Each arm of a toy quadcopter shows a coloured light downward, so that the pilot can tell front from rear. This part closes the light's window in the arm's floor. 400,000 a year, four to a craft.

Interfaces, centred on the light, heights from the ground:
- Window: 12 × 4.4 mm with 2 mm corner radii, through a floor that lies from 47.5 to 48.2 mm.
- Light board: 21.2 × 4.6 mm, lamp facing down in the middle, underside at 52.9 mm. It is fitted after this part and is held firmly.
- The board's two pegs stand 8.6 mm either side of the centre and leave 15.0 mm between them.

It must pass light, lie flush outside and not rattle in flight. Dry weather, -5 to 40 °C. No glue, which would cloud it.

Clear polystyrene, from a polished mould, passes the light and fills thin sections well.

Since the board above is held firmly, it can hold the cover too. Two posts, 0.85 × 2 mm, rise from the cover's ends to 53.0 mm, 0.1 mm higher than the board's underside. They stand 6.4 mm from the centre, at the ends of the window and out of the lamp's path.

Posts that end at 52.9 mm would only just touch the board: from the flange's underside to their tips the cover would be 4.7 mm high, and so is the space for it. If the cover and the arm each vary by 0.05 mm in moulding, a gap of up to 0.1 mm would be left and the cover could rattle. The extra 0.1 mm closes this gap, and the board normally presses on the posts. At most they stand 0.2 mm too high, which the board, 0.6 mm thick, takes up by bending a little.

A plug of 11.85 × 4.25 mm fills the window with 0.15 mm of play and ends flush with the arm's floor. Above it a flange of 14 × 5.6 mm rests on the floor all round, so the cover can't drop through, and it still fits between the board's pegs.

The flange is hollowed in the middle, leaving 0.85 mm of plastic under the lamp. This matches the flange's own 0.85 mm and keeps the section even.

The part in build123d (millimetres):

```python
"""Light cover. A window flush with the arm's floor; the light board keeps it down by two posts.

X runs along the arm from the middle of the craft, so the light's centre is at X = 62.5, Y = 0. Z is the height from the ground.
"""

import math
from build123d import *

WALL = 0.7
PIN_DRAFT = 0.7
ARM_FLOOR = 47.5
LAMP_X = 62.5
LAMP_WINDOW = (12, 4.4)
LAMP_FLANGE = 0.85
LAMP_BOARD = (21.2, 4.6, 0.6)
LAMP_TOP = 53.5
POST_PRESS = 0.1  # the posts are this much too high for their space, so that moulding scatter leaves no gap under the board


def drafted(z0, z1, length, width, radius=0.0, draft=PIN_DRAFT):
    """A block along Z, length by width at z1 and growing toward z0 by the draft."""
    ends = []
    for z, more in ((z0, abs(z1 - z0) * math.tan(math.radians(draft))), (z1, 0)):
        outline = Wire.make_rect(length + 2 * more, width + 2 * more)
        outline = outline.fillet_2d(radius + more, outline.vertices()) if radius else outline
        ends.append(outline.translate((0, 0, z)))
    return Solid.make_loft(ends, ruled=True)


def rib(places, z0, z1, length, width, mode=Mode.ADD, radius=0.0, draft=PIN_DRAFT):
    """Ribs, pads or pockets along Z."""
    block = drafted(z0, z1, length, width, radius, draft)
    with Locations(list(places)):
        add(block, mode=mode)


floor = ARM_FLOOR + WALL
with BuildPart() as cover:
    rib([(LAMP_X, 0)], floor, ARM_FLOOR, LAMP_WINDOW[0] - 0.15, LAMP_WINDOW[1] - 0.15, radius=2, draft=0)
    rib([(LAMP_X, 0)], floor, floor + LAMP_FLANGE, LAMP_WINDOW[0] + 2, LAMP_WINDOW[1] + 1.2, radius=1, draft=0)
    rib([(LAMP_X, 0)], floor + LAMP_FLANGE, floor + 0.15, LAMP_WINDOW[0] - 1.8, LAMP_WINDOW[1] - 1.8, Mode.SUBTRACT, 1.1, 0)
    rib([(LAMP_X + way * (LAMP_WINDOW[0] / 2 + 0.4), 0) for way in (1, -1)], floor + LAMP_FLANGE, LAMP_TOP - LAMP_BOARD[2] + POST_PRESS, 0.85, 2)

result = cover.part
```
